- Joins a camera collar to a crawler's upper box and lift drive, and encloses the roll motor.
- Datum: the front face, on the mid-plane, at the lift screw's height.
- Front: the collar's plate, with M3 screws at ±28.5, heights −14, −42, −74. Behind it reach a motor, 22 × 49 mm at −50, and a 24 mm slip-ring flange with screws, 3.5 mm at −18. A home switch reaches 21 mm in at (18, −25), and the lamps' lead comes through at (−16, −74).
- 7 mm behind: the box, with M4 threads at ±26, height 28.
- 62 mm behind: the lift drive, from −42 to −10, with M3 threads at (−10, −33.5), (11, −19.5) and lead holes at (±20, −31), (0, −24).
- The lift screw ends 12 mm behind the datum. Its nut's crossbar, 18 mm high, runs over the block.
- Arms pass 38.5 mm to each side. A 26 × 11 × 4 switch on the left, at 36 behind and −35, senses one within 3 mm.
- With the lift down, the block dips between the chassis's side housings, 38 mm to each side.
- Load: 191 N upward, 201 mm ahead; 1 bar inside.
- 150 yearly.

Three mating faces and a sealed room call for one rigid piece, so it is milled from 6061.

The block is 70 mm wide, which leaves 3.5 mm to each arm and 3 mm to each side housing. From the front a 51 mm wide pocket goes 53 mm deep, 4 mm more than the motor. The 9.5 mm side walls hold the collar's M3 threads inside an O-ring groove. A shallow step, 5 mm deep, carries the pocket up to height 0 for the slip ring's flange.

The block's top stays 1 mm under the crossbar. Above the block only a 9 mm neck remains, since the lift screw ends 12 mm back. It thins to a 7 mm plate that lies on the box and takes two sunk M4 screws. Two M3 screws through the 9 mm rear wall hold the lift drive. The load's 50 N m puts about 400 N on the lower one.

The switch lies in a 2 mm recess, so it stands 1.5 mm from the passing arm.

The part in build123d (millimetres):

```python
"""Roll housing. x runs rearward and y to the right; the brief's datum lies at x = -164."""

from build123d import *

SIDES = (-1, 1)  # left, right; the crawler faces -x
LEAD_IN = 0.5
PITCH = {1.6: 0.35, 2: 0.4, 2.5: 0.45, 3: 0.5, 4: 0.7, 5: 0.8, 6: 1, 8: 1.25}
CLEARANCE = {1.6: 1.8, 2: 2.4, 2.5: 2.9, 3: 3.4, 4: 4.5, 5: 5.5}
SUNK_HEAD = 2.24  # ISO 10642, head over thread
GROOVE = {2: (2.7, 1.5), 1.5: (2, 1.1)}  # O-ring cord: width and depth of its face groove
BOX_FRONT = -157
BOX_BOTTOM = 18
BOX_TOP = 37
LID_T = 4
HOUSING_W = 70
BELLY_FRONT = -102
BELLY_TOP = -10
LIFT_MODULE = 0.8
LIFT_TEETH = 30
LIFT_MOTOR_Z = -LIFT_MODULE * LIFT_TEETH
DUCT_Y = 20
CABLE_BORES, CABLE_BORE_D = [(s * DUCT_Y, -31) for s in SIDES], 10.5
BELLY_SCREWS = [(-10, -33.5), (11, -19.5)]
MOTOR_WAY_AT, MOTOR_WAY_D = (0, LIFT_MOTOR_Z), 13
BLOCK_FRONT, BLOCK_BOTTOM, NECK_REAR, NECK_TOP = -164, -97, -155, 0
BLOCK_POCKET_W, BLOCK_FLOOR, BLOCK_CEILING, BLOCK_WALL, NECK_POCKET = 51, -90, -15, 9, 5
NOSE_SCREWS = [(-26, 28), (26, 28)]
BACK_SCREWS = [(y, z) for y in (-28.5, 28.5) for z in (-74, -42, -14)]  # all in the block, below the thin neck
LOWER_SWITCH_AT, LOWER_SWITCH, LOWER_SWITCH_SINK = (-128, -35), (26, 11, 4), 2  # the left inner arm passes 1.5 from its face
LOWER_SWITCH_WAY_D = 7  # passes its plug
WAYS = {"+X": (1, 0, 0), "-X": (-1, 0, 0), "+Y": (0, 1, 0), "-Y": (0, -1, 0), "+Z": (0, 0, 1), "-Z": (0, 0, -1)}
DOWN = (Align.CENTER, Align.CENTER, Align.MAX)
CENTRE = [(0, 0)]


def at_x(x):
    return Plane.YZ.offset(x)


def at_y(y):
    return Plane.XZ.offset(-y)


def spots(way, level, points=CENTRE):
    """Places on the face that looks along way; points give the other two coordinates."""
    k = "XYZ".index(way[1])
    return [Location(Plane((*p[:k], level, *p[k:]), x_dir=(0, 0, 1) if k == 0 else (1, 0, 0), z_dir=WAYS[way])) for p in points]


def holes(places, d, depth):
    with Locations(*places):
        Cylinder(d / 2, depth, align=DOWN, mode=Mode.SUBTRACT)


def mouths(places, d, size=LEAD_IN):
    with Locations(*places):
        Cone(d / 2, d / 2 + size, size, align=DOWN, mode=Mode.SUBTRACT)


def seats(places, d, depth, lead_in=LEAD_IN):
    holes(places, d, depth)
    mouths(places, d, lead_in)


def tapped(places, thread, depth):
    """A blind thread, and the tap drill's run-out under it."""
    holes(places, thread, depth)
    holes(places, tap_drill(thread), depth + 2 * PITCH[thread])


def tap_drill(thread):
    return round(thread - PITCH[thread] + 0.001, 2 if thread < 3 else 1)


def countersunk(places, thread, depth, d=None):
    d = d or CLEARANCE[thread]
    seats(places, d, depth, (SUNK_HEAD * thread - d) / 2)


def oblong(u0, u1, v0, v1, radius=0):
    """A rectangle between its edges."""
    with BuildSketch() as shape:
        with Locations(((u0 + u1) / 2, (v0 + v1) / 2)):
            RectangleRounded(u1 - u0, v1 - v0, radius) if radius else Rectangle(u1 - u0, v1 - v0)
    return shape.sketch


def raised(plane, sketch, amount, mode=Mode.ADD):
    extrude(plane * sketch, amount, dir=plane.z_dir, mode=mode)


def sunk(plane, sketch, amount):
    raised(plane, sketch, amount, Mode.SUBTRACT)


def cord_groove(plane, track, cord, way=-1):
    """A face groove for an O-ring whose middle follows the track's edge."""
    width, depth = GROOVE[cord]
    line = track.face().outer_wire()
    sunk(plane, Face(line.offset_2d(width / 2), [line.offset_2d(-width / 2)]), way * depth)


def block_track():
    return oblong(-32.2, 32.2, BLOCK_FLOOR - 3, NECK_TOP + 3, 8)


length, half = BELLY_FRONT - BLOCK_FRONT, BLOCK_POCKET_W / 2
wall = BELLY_FRONT - BLOCK_WALL
with BuildPart() as part:
    with BuildSketch(at_y(HOUSING_W / 2)):
        add(oblong(BLOCK_FRONT, BELLY_FRONT, BLOCK_BOTTOM, BELLY_TOP))
        add(oblong(BLOCK_FRONT, NECK_REAR, BLOCK_BOTTOM, BOX_BOTTOM - 0.5))
        add(oblong(BLOCK_FRONT, BOX_FRONT, BLOCK_BOTTOM, BOX_TOP + LID_T))
    extrude(amount=HOUSING_W)
    sunk(at_x(BLOCK_FRONT), oblong(-half, half, BLOCK_FLOOR, BLOCK_CEILING, 8.5), length - BLOCK_WALL)
    sunk(at_x(BLOCK_FRONT), oblong(-half, half, BLOCK_FLOOR, NECK_TOP, 8.5), NECK_POCKET)
    cord_groove(at_x(BLOCK_FRONT), block_track(), 1.5, 1)
    holes(spots("-X", wall, CABLE_BORES), CABLE_BORE_D, BLOCK_WALL)
    holes(spots("-X", wall, [MOTOR_WAY_AT]), MOTOR_WAY_D, BLOCK_WALL)
    holes(spots("-X", wall, BELLY_SCREWS), CLEARANCE[3], BLOCK_WALL)
    countersunk(spots("-X", BLOCK_FRONT, NOSE_SCREWS), 4, BOX_FRONT - BLOCK_FRONT)
    tapped(spots("-X", BLOCK_FRONT, BACK_SCREWS), 3, 7)
    with BuildSketch(at_y(-HOUSING_W / 2)):
        with Locations(LOWER_SWITCH_AT):
            RectangleRounded(LOWER_SWITCH[0] + 0.2, LOWER_SWITCH[1] + 0.2, 2)
    extrude(amount=-LOWER_SWITCH_SINK, mode=Mode.SUBTRACT)
    holes(spots("-Y", -HOUSING_W / 2, [LOWER_SWITCH_AT]), LOWER_SWITCH_WAY_D, HOUSING_W / 2 - half)

result = part.part
```
